A piston rod drives two gripper links through this part. Datum: the rod axis and the plane of the two link pins.

- Pins 4.98 across, at ±15.58, parallel to each other.
- Links 8.8 thick. Their ends sweep a radius of 6.3 round the pins. Each link swings from 1.6° above level to 55° below it, outward.
- Rod end: 15.95 across, with two flats 14 apart; M8 thread 13 deep; end face 2.5 below the pin plane. The rod can turn, and this part must keep a fixed angle to its flats.
- Walls on both sides, 22 apart; each pin needs 2 mm beyond this part at each end.
- Floor 9.5 below the pin plane at the lowest position.
- Each link pushes inward with up to 2.95 kN; the rod pulls with 362 N to close and pushes with 483 N to open.
- The rod end is reached from above only. The pins go in from the front, before the front wall is fitted. 1,200 a year.

The two link forces meet head-on through this part, so a straight bar suits it: C45, milled to 41 × 17 × 10 and nickel plated. Width 17 leaves 2.5 to each wall for the pin ends.

Each end is a fork 9 wide with 4 mm cheeks. A cheek carries 1,475 N on about 3.7 × 4.98 mm, or 80 MPa. The forks start 9 from the axis, 6.58 from the pins, which clears the links' 6.3 sweep.

Underneath, a recess 2.5 deep takes the rod end. Its round part centres on the rod, and flats 14.3 apart stop it from turning. One M8 cap screw from above holds it, in a counterbore 5 deep that leaves a 2.5 floor under the head. Across the middle, where these holes take most metal, about 45 mm² remains: 2,950 / 45 = 65 MPa. The rod's push also bends the bar between the pins: 483 / 2 × 15.58 = 3,760 N mm on a section modulus of about 54 mm³, or 70 MPa. Together that is at most 135 MPa, and C45 yields above 300.

Outline, pin holes and forks are cut in one set-up, which keeps the pins parallel.

The part in build123d (millimetres):

```python
"""Crosshead. z = 0 is the plane of its pins."""

from math import radians, sin, tan
from build123d import *

CLEARANCE = {5: 5.5, 6: 6.6, 8: 8.5}
DRILL_POINT = 140
SINK = 0.3  # countersink at the mouths of the holes and the recess
EDGE = 0.3  # broken edge
ROD_BORE = 16
FLATS = 14
PIVOT_X = 34  # rod axis to the pivot of each gripper finger
FORK_W = 9
TAIL, LINK_L = 22, 19  # finger's pivot to the pin at its link's outer end, and link from pin to pin
NIP = 1.5  # degrees by which each finger leans in with the links in line
CROSS_X = PIVOT_X + TAIL * sin(radians(NIP)) - LINK_L
CROSS_H, CROSS_END, CROSS_CHAMFER = 10, 5, 3
CROSS_W, CROSS_ROOT = 17, 9
CROSS_PILOT, PILOT_FLATS, PILOT_R = 2.5, FLATS + 0.3, 1.75  # the rod's end is centred by its round and keyed by its flats
CROSS_CBORE_D, CROSS_CBORE_L = 13.5, 5
PIN_HOLE = 5


def half_section(points):
    """The half section of a round piece, from (radius, z) corners."""
    with BuildSketch(Plane.XZ) as section:
        Polygon(*points, align=None)
    return section.sketch


def hole(d, depth, sink=0.0, drill=0.0, drill_depth=0.0, point=False):
    """A hole down from z = 0: countersink, full size to depth, then a smaller drill and, if asked for, its point."""
    mouth = [(0, 0), (d / 2 + sink, 0), (d / 2, -sink)] if sink else [(0, 0), (d / 2, 0)]
    below = [(drill / 2, -depth), (drill / 2, -drill_depth)] if drill else []
    tip = max(depth, drill_depth) + point * (drill or d) / 2 / tan(radians(DRILL_POINT / 2))
    with BuildPart(mode=Mode.PRIVATE) as cutter:
        revolve(half_section([*mouth, (d / 2, -depth), *below, (0, -tip)]), Axis.Z)
    return cutter.part


def through_hole(d, length, sink=SINK):
    """A hole down from z = 0, countersunk at both ends."""
    r = d / 2
    with BuildPart(mode=Mode.PRIVATE) as cutter:
        revolve(half_section([(0, 0), (r + sink, 0), (r, -sink), (r, sink - length), (r + sink, -length), (0, -length)]), Axis.Z)
    return cutter.part


def cut(cutter, mouths, outward):
    """Takes the cutter out of the piece being built at each mouth; outward is the face's normal."""
    for mouth in mouths:
        add(Plane(mouth, z_dir=outward).location * cutter, mode=Mode.SUBTRACT)


def pilot_outline():
    """The rod's end as the crosshead takes it: round, with two flats."""
    with BuildSketch() as pilot:
        Circle(ROD_BORE / 2)
        Rectangle(2 * ROD_BORE, PILOT_FLATS, mode=Mode.INTERSECT)
        fillet(pilot.vertices().filter_by(lambda v: abs(v.Y) > 1), PILOT_R)
    return pilot.sketch


with BuildPart() as crosshead:
    with BuildSketch(Plane.XZ) as side:
        Rectangle(2 * (CROSS_X + CROSS_END), CROSS_H)
        chamfer(side.vertices(), CROSS_CHAMFER)
    extrude(amount=CROSS_W / 2, both=True)
    chamfer(crosshead.faces().filter_by(Axis.Y).edges(), EDGE)
    with BuildSketch():
        with PolarLocations(CROSS_ROOT, 2):
            Rectangle(CROSS_X, FORK_W, align=(Align.MIN, Align.CENTER))
    extrude(amount=CROSS_H, both=True, mode=Mode.SUBTRACT)
    extrude(Pos(0, 0, -CROSS_H / 2) * pilot_outline(), CROSS_PILOT, dir=(0, 0, 1), mode=Mode.SUBTRACT)
    chamfer(crosshead.faces().sort_by(Axis.Z)[0].inner_wires()[0].edges(), SINK)
    cut(hole(CROSS_CBORE_D, CROSS_CBORE_L, SINK, CLEARANCE[8], CROSS_H), [(0, 0, CROSS_H / 2)], (0, 0, 1))
    cut(through_hole(PIN_HOLE, CROSS_W), [(s * CROSS_X, CROSS_W / 2, 0) for s in (-1, 1)], (0, 1, 0))

result = crosshead.part
```
